A robot's camera head turns on a small servo. This part carries that servo above the torso's top plate and up through an opening in the outer shell.

Datum: the pan axis on the top plate; x forward, z up.

- Two M3 screws come up through the plate at x = -36 and 18.
- The servo body is 46.5 × 28.5 × 34 mm. Its front end is 11.3 mm ahead of the axis, and its back lies at z = 16. The back has M2.5 threads at (-30.2, -8) and (0.3, 8).
- Its leads plug in on the +y side near x = -12, from z = 28 to 36.
- The turning head begins at z = 52.
- The shell's opening is 92 mm across, centred at x = -8.
- The servo's peak torque is 4.1 N m.

Five are needed a year.

The load is small, but play would shake the camera's picture. Two M2.5 screws in the servo's back can't steady a 34 mm tall body alone, so I let the servo stand in a cup with 0.4 mm round it. The cup is 26 mm deep. Ribs and a lug carry on for 8 mm above its rim and end 2 mm under the turning head. Bare, none of them touches the servo: it could lean 0.4 mm at their top, 34 mm above its back, which is 0.7° to either side and backward. Forward only the cup's front wall stops it, 26 mm above its back, and that is 0.9°. So before the servo is screwed down, polyester film tape, 0.06 mm thick, fills the 0.4 mm at the ribs, the lug and the top of the cup's front wall. It is built up on opposite sides in turn, so that the screws still meet their threads, until the servo just slides in and one more layer would keep it out. The play left is under 0.06 mm, or about 0.1°.

The outline is 64 × 46 mm with 10 mm corners, which passes the shell's opening with about 9.6 mm to spare. The floor under the servo is 6 mm thick where its screws bear, and 5.4 mm holes from below let the heads and the key in. A slot on the +y side frees the plug.

Milling would take only two set-ups, as pocket and slot open upward and the stepped holes downward, but no cutter leaves the pocket's square corners, 26 mm deep. At five a year I print it in PA12. Melted-in inserts take the M3 screws.

The model, in build123d:

```python
"""Neck post. Lifts the pan servo through the shell. The top plate is z = 0."""

from typing import NamedTuple
from build123d import *

class Thread(NamedTuple):
    pitch: float
    clear: float  # clearance hole
    head: float  # ISO 4762 head
    sink: float  # its counterbore
    key: float  # its socket


M = {2: Thread(0.4, 2.4, 3.8, 4.4, 1.5), 2.5: Thread(0.45, 2.9, 4.5, 5, 2), 3: Thread(0.5, 3.4, 5.5, 6.2, 2.5), 4: Thread(0.7, 4.5, 7, 7.6, 3),
     5: Thread(0.8, 5.5, 8.5, 9.5, 4), 6: Thread(1, 6.6, 10, 11, 5), 8: Thread(1.25, 9, 13, 14, 6)}
TOP_Z = 1424
TOP_T = 12
PAN_Z = 1488
SERVO = (46.5, 28.5, 34)
SERVO_AXIS = 11.3
HORN_T = 2
LOW = (Align.CENTER, Align.CENTER, Align.MIN)
HIGH = (Align.CENTER, Align.CENTER, Align.MAX)


def top(z):
    return Plane.XY.offset(z)


def outline(corners, plane=Plane.XY):
    """A polygon; a third number rounds that corner."""
    with BuildSketch(plane) as sketch:
        with BuildLine():
            Polyline(*[c[:2] for c in corners], close=True)
        make_face()
        for c in corners:
            if len(c) > 2:
                fillet(sketch.vertices().sort_by_distance((*c[:2], 0))[0], c[2])
    return sketch.sketch


def pegs(face, spots, d, height, mode=Mode.ADD):
    """Round bosses that stand on a face."""
    with Locations(*[face.location * Pos(*spot) for spot in spots]):
        Cylinder(d / 2, height, align=LOW, mode=mode)


def holes(face, spots, d, depth):
    """Holes that go into a face."""
    with Locations(*[face.location * Pos(*spot) for spot in spots]):
        Cylinder(d / 2, depth, align=HIGH, mode=Mode.SUBTRACT)


NECK_POST, NECK_SCREWS = (64, 46), [(-36, 0), (18, 0)]
SERVO_HOLES = [(x, y) for x in (SERVO_AXIS - SERVO[0] + 5, SERVO_AXIS - 11) for y in (-8, 8)][::3]  # in its back
POST_H = PAN_Z - HORN_T - SERVO[2] - TOP_Z - TOP_T
HEAD_T = 6  # the floor under the servo
POST_X, POST_CUP = -9, 26  # the post's middle, and the depth of the servo in it
POST_RIBS, POST_RIB_W, POST_LUG_W, POST_CROWN = (-22, -12, -2), 5, 26, 8  # taped ribs on its rim steady the servo's sides, and a taped lug its tail

rim = POST_H + POST_CUP
with BuildPart() as post:
    with BuildSketch():
        with Locations((POST_X, 0)):
            RectangleRounded(*NECK_POST, 10)
    extrude(amount=rim)
    with Locations(*[(x, 0, rim) for x in POST_RIBS]):
        Box(POST_RIB_W, NECK_POST[1], POST_CROWN, align=LOW)
    with Locations((POST_X - NECK_POST[0] / 2, 0, rim)):
        Box(2 * HEAD_T, POST_LUG_W, POST_CROWN, align=(Align.MIN, Align.CENTER, Align.MIN))
    extrude(outline([(SERVO_AXIS - SERVO[0] - 0.4, -SERVO[1] / 2 - 0.4), (SERVO_AXIS + 0.4, -SERVO[1] / 2 - 0.4), (SERVO_AXIS + 0.4, SERVO[1] / 2 + 0.4),
                     (SERVO_AXIS - SERVO[0] - 0.4, SERVO[1] / 2 + 0.4)], top(POST_H)), POST_CUP + POST_CROWN, mode=Mode.SUBTRACT)
    holes(top(POST_H), SERVO_HOLES, M[2.5].clear, HEAD_T)
    holes(top(POST_H - HEAD_T), SERVO_HOLES, 5.4, POST_H)
    pegs(top(0), NECK_SCREWS, 4, 8, Mode.SUBTRACT)
    extrude(outline([(-17, 10), (-7, 10), (-7, 30), (-17, 30)], top(POST_H + 4)), POST_CUP + POST_CROWN, mode=Mode.SUBTRACT)  # the servo's plug

result = post.part
```
